- Job: brace a corner of a drone's battery bay against sideways sway, between an upper beam and a lower tie.
- Datum: aircraft centre line and ground; y outboard, z up. The beam and the tie have flush side faces in one upright plane.
- Upper beam: 50 mm box, 2.5 mm wall, z = 1,410 to 1,460.
- Lower tie: the same box, z = 1,120 to 1,170, with M5 threads at y = 590, z = 1,134 and 1,156.
- Keep clear of the leg's socket, which crosses the plane from y = 576 outward above z = 1,378, and of the leg, from y = 619 at z = 1,160, which leans 16° inboard as it rises, then bends upright at about z = 1,300 and comes no further inboard than y = 580.
- Keep clear too of the battery tray, which lies on the tie and crosses the plane up to y = 565, at z = 1,170 to 1,171.5.
- Battery leads pass 10 mm in front of the plane.
- Touchdown pushes sideways with 1,250 N, shared by four braces.
- The upper frame is bolted on after welding, so its position varies a little.
- 80 a year, outdoors.

Since both boxes share one face, a flat plate can join them. It is laser-cut from 1.5 mm 5052-H32 and painted, with no folds to foul the battery leads.

Each brace takes 1,250 / 4 = 313 N. Over the 290 mm between its fixings that is 91 N m. Two 5 mm rivets, 150 mm apart on the upper beam, carry it with about 625 N each, or 83 MPa of bearing in the plate.

The foot is held by two M5 screws in the tie's threads. The upper holes are 5.1 mm and serve as the drilling guide: the beam is drilled through them once the frame is in place, which takes up its variation.

The plate narrows from 198 mm at the top to a foot 40 mm wide, and its outer edge stops at y = 568 beside the socket and 610 beside the leg. A 76 x 38 mm window lightens the broad part. Corners are rounded to 6 mm.

CAD program (build123d, mm):

```python
"""Knee gusset, drawn lying flat: x here is the aircraft's y, and y its z, from the centre line and the ground."""

from functools import cache
from build123d import *

BEAM = 50
CROSS_TIE_Z = 1145
BELLY_Z = 1460
GUSSET = ((370, 1455), (370, 1390), (570, 1176), (570, 1125), (610, 1125), (610, 1160), (568, 1300), (568, 1455))  # y and z
GUSSET_T, GUSSET_WINDOW, GUSSET_WINDOW_AT, GUSSET_TOP, GUSSET_FOOT = 1.5, (76, 38, 4), (515, 1364), (395, 545), (590, 11)
SIDES = (1, -1)
GUSSET_RIVETS, GUSSET_SCREWS = [(y, BELLY_Z - BEAM / 2) for y in GUSSET_TOP], [(GUSSET_FOOT[0], CROSS_TIE_Z + s * GUSSET_FOOT[1]) for s in SIDES]


@cache
def make_knee_gusset():
    with BuildPart() as part:
        with BuildSketch() as plate:
            Polygon(*GUSSET, align=None)
            fillet(plate.vertices(), 6)
            with Locations(GUSSET_WINDOW_AT):
                RectangleRounded(*GUSSET_WINDOW, mode=Mode.SUBTRACT)
            for d, points in ((5.5, GUSSET_SCREWS), (5.1, GUSSET_RIVETS)):
                with Locations(*points):
                    Circle(d / 2, mode=Mode.SUBTRACT)
        extrude(amount=GUSSET_T)
    return part.part


result = make_knee_gusset()
```
